Seal wanted between a flat motor housing and a small plastic hood over the power socket. Origin: midway between the hood's two screws; x across, y to the rear.

- Hood rim: 30 (x) by 19 (y); the flat underside of the socket also presses on the seal
- The hood stops 0.8 mm above the housing, on round feet 4.8 mm across at x = ±10.5
- A socket collar of 9.8 x 5.4 mm passes down at y = 4.9
- A 2 mm pin stands 0.4 mm out of the housing at x = -5, y = -6.7
- Coolant mist and splashing oil, IP65; housing up to about 96 C
- 10,000 a year

Oil and coolant call for nitrile rubber. Its heat limit is close to 96 C, so ageing needs a test.

A sheet 1 mm thick is squeezed to 0.8 mm by the hood's feet, or 20%. That is enough to follow moulded faces, and the feet prevent overtightening. A flat sheet needs only a steel-rule die.

The outline matches the hood's rim at 30 x 19 mm. Holes of 5 mm let the feet reach the housing, one of 2.4 mm clears the pin, and an opening of 10 x 5.6 mm passes the collar. The sheet runs unbroken outside all of them. Its narrowest land is 1.6 mm, between the pin and the front edge.

The model, in FreeCAD:

```python
"""Hood gasket. It runs round the outside of both screws and the pin."""

import FreeCAD as App
import Part
from FreeCAD import Vector

HOOD_GASKET_T = 1
PIN_D = 2
PIN_X = 5
PIN_AT = 72.8
OUTLET_W, OUTLET_L, OUTLET_R, OUTLET_AT = 10, 5.6, 2.6, 84.4  # opening for the power leads
HOOD_AT = 70
HOOD_L = 19
HOOD_W = 30
HOOD_SCREW_X = 10.5
HOOD_MID = HOOD_AT + HOOD_L / 2
HOOD_FOOT_R = 2.4
HOOD_SCREWS = [(side * HOOD_SCREW_X, 0) for side in (-1, 1)]
HOOD_GASKET_R = 0.6
HOOD_GASKET_HOLES = [(place, 2 * HOOD_FOOT_R + 0.2) for place in HOOD_SCREWS] + [((-PIN_X, PIN_AT - HOOD_MID), PIN_D + 0.4)]


def rounded_plate(w, l, r, y=0):
    box = Part.makeBox(w, l, HOOD_GASKET_T, Vector(-w / 2, y - l / 2, 0))
    upright = [e for e in box.Edges if e.BoundBox.ZLength > HOOD_GASKET_T / 2]
    return box.makeFillet(r, upright)


plate = rounded_plate(HOOD_W, HOOD_L, HOOD_GASKET_R)
holes = [Part.makeCylinder(d / 2, HOOD_GASKET_T, Vector(x, y, 0)) for (x, y), d in HOOD_GASKET_HOLES]
outlet = rounded_plate(OUTLET_W, OUTLET_L, OUTLET_R, OUTLET_AT - HOOD_MID)

result = plate.cut(holes + [outlet])
Part.show(result)
```
